Job: stiffen the 2.5 mm lower deck of a net-firing drone, so that a launcher's recoil reaches the arm roots without creasing the sheet.

The deck has a straight row of six 4.5 mm holes for M4 screws. From the rearmost hole they lie at 0, 56, 113, 156, 198 and 250 mm. The launcher posts hang under the holes at 113 and 198; the other four only fasten your part. It lies on top of the deck. There is 16 mm of width, centred on the row, 25 mm of height, and 15 mm beyond each end hole.

One shot bends the part with up to 22 N m along its length. Two 4 mm power leads run the same way and need a protected path above the screw heads, which are 7.6 mm wide and 2.2 mm high. Two per aircraft, 240 a year.

A channel with its open side up does both jobs: its walls give depth against bending, and the leads lie between them. Standard 15 x 15 x 2 section in 6063-T6 fits the 16 mm width and leaves 11 mm inside for the 7.6 mm screw heads. The heads end 4.2 mm above the deck, so the leads can lie over them, one above the other, below the walls' 15 mm edge.

At a screw hole the section modulus is about 182 mm³, so 22 N m gives 120 MPa, under the alloy's yield of roughly 200. A flat strip 2 mm thick and as wide would have 10 mm³ and would fold.

The piece is sawn to 266 mm, which leaves 8 mm beyond each end hole, and the six 4.5 mm holes are drilled in a jig. It needs no other machining.

The model, in CadQuery:

```python
"""Stringer, open side up, standing on the deck at z = 0. x runs forward from its rear end, 8 mm behind the rearmost hole.

The Y constants are places along the aircraft, where that hole is at -28.
"""

import cadquery as cq

STRINGER_Y = (-36, 230)
STRINGER_W = 15
STRINGER_T = 2
STRINGER_BOLT_Y, STRINGER_L = (-28, 28, 128, 222), STRINGER_Y[1] - STRINGER_Y[0]
PAYLOAD_POST_Y = (85, 170)
CLEAR = {3: 3.4, 4: 4.5, 5: 5.5}

channel = cq.Workplane("XY").box(STRINGER_L, STRINGER_W, STRINGER_W, centered=(False, True, False)).cut(
    cq.Workplane("XY", origin=(0, 0, STRINGER_T)).box(
        STRINGER_L, STRINGER_W - 2 * STRINGER_T, STRINGER_W, centered=(False, True, False)
    )
)

stringer = (
    channel.copyWorkplane(cq.Workplane("XY", origin=(0, 0, STRINGER_T)))
    .pushPoints([(y - STRINGER_Y[0], 0) for y in STRINGER_BOLT_Y + PAYLOAD_POST_Y])
    .hole(CLEAR[4])
)

result = stringer
```
